Closes a small cable winch in a satellite and carries the outer end of its spool. Positions are from the spool's axis, in mm.

- Bearing 6802 (15 × 24 × 5): its inner ring is already pressed on the spool, and it must keep its running clearance.
- Chassis: M4 threads at (-76, -71), (-76, 91), (86, -71) and (89, 70), the first three in pillars 18 mm square.
- Slip ring on the outside: three M3 screws on a 17.5 mm radius, with its rotor going through on the axis.
- Turn counter: M10x1 barrel at (74, 0), reading holes in the spool's rim, which runs 5 mm below the cover.
- Cable pull: 30 N.
- Vacuum, no oil.
- 12 a year.

Everything hangs on the bearing seat, so the cover is one flat plate with the seat bored into its underside. The seat is 5 mm deep for the ring, and a 3 mm lip above it, open to 21 mm, stops the ring and lets the slip ring's rotor through. That makes the plate 8 mm thick, which also gives the M3 and M10x1 threads their length.

The inner ring is already a press fit. Pressing the outer one too would use up the bearing's clearance, so the seat is 0.02 mm larger than the ring, which slips in and is held with retaining compound.

The outline is 180 by 180 mm, enough to cover all three pillars. The cable's 30 N is nothing for this plate or the bearing.

I mill it from 6061 plate. The M4 holes are 4.5 mm, so the cover can settle on the bearing before it is screwed down.

The model, in OpenSCAD:

```openscad
// Winch cover. The spool's axis is at (-95, -70) here, not at the origin; the underside, with the bearing seat, is z = 0.

$fn = 96;

CLEAR_M4 = 4.5;  // ISO 273 clearance hole
LEAD_IN = 0.5;
SPOOL_X = -95;
SPOOL_Y = -70;
COUNTER_R = 74;
CHASSIS_L = 180;
CHASSIS_W = 180;
CHASSIS_SIDE = 30;
CHASSIS_WALL = 12;
PILLAR = 18;
COVER_T = 8;
BEARING = [15, 24, 5];  // bore, outside diameter, width
BEARING_PLAY = 0.02;
SLIP_SCREW_R = 17.5;
CORNER_R = 5;
eps = 0.01;

PILLARS = [
    [-CHASSIS_L + PILLAR / 2, CHASSIS_SIDE - CHASSIS_W + PILLAR / 2],
    [-CHASSIS_L + PILLAR / 2, CHASSIS_SIDE - PILLAR / 2],
    [-PILLAR / 2, CHASSIS_SIDE - CHASSIS_W + PILLAR / 2]
];
COVER_FEET = concat(PILLARS, [[-CHASSIS_WALL / 2, 0]]);
SLIP_FEET = [for (a = [0, 120, 240]) [SPOOL_X + SLIP_SCREW_R * cos(a), SPOOL_Y + SLIP_SCREW_R * sin(a)]];
COUNTER_AT = [SPOOL_X + COUNTER_R, SPOOL_Y];


module holes(points, d) {
    for (p = points)
        translate([p[0], p[1], -eps])
            cylinder(h = COVER_T + 2 * eps, d = d);
}


module winch_plate() {
    translate([-CHASSIS_L / 2, CHASSIS_SIDE - CHASSIS_W / 2])
        offset(r = CORNER_R)
            square([CHASSIS_L - 2 * CORNER_R, CHASSIS_W - 2 * CORNER_R], center = true);
}


// Opens on the underside, with a lead-in for the bearing
module bearing_seat() {
    r = (BEARING[1] + BEARING_PLAY) / 2;
    rotate_extrude()
        polygon([
            [0, -eps],
            [r + LEAD_IN + eps, -eps],
            [r, LEAD_IN],
            [r, BEARING[2]],
            [0, BEARING[2]]
        ]);
}


difference() {
    linear_extrude(COVER_T) winch_plate();
    translate([SPOOL_X, SPOOL_Y, 0]) bearing_seat();
    holes([[SPOOL_X, SPOOL_Y]], BEARING[1] - 3);
    holes(COVER_FEET, CLEAR_M4);
    holes(SLIP_FEET, 3);
    holes([COUNTER_AT], 10);
}
```
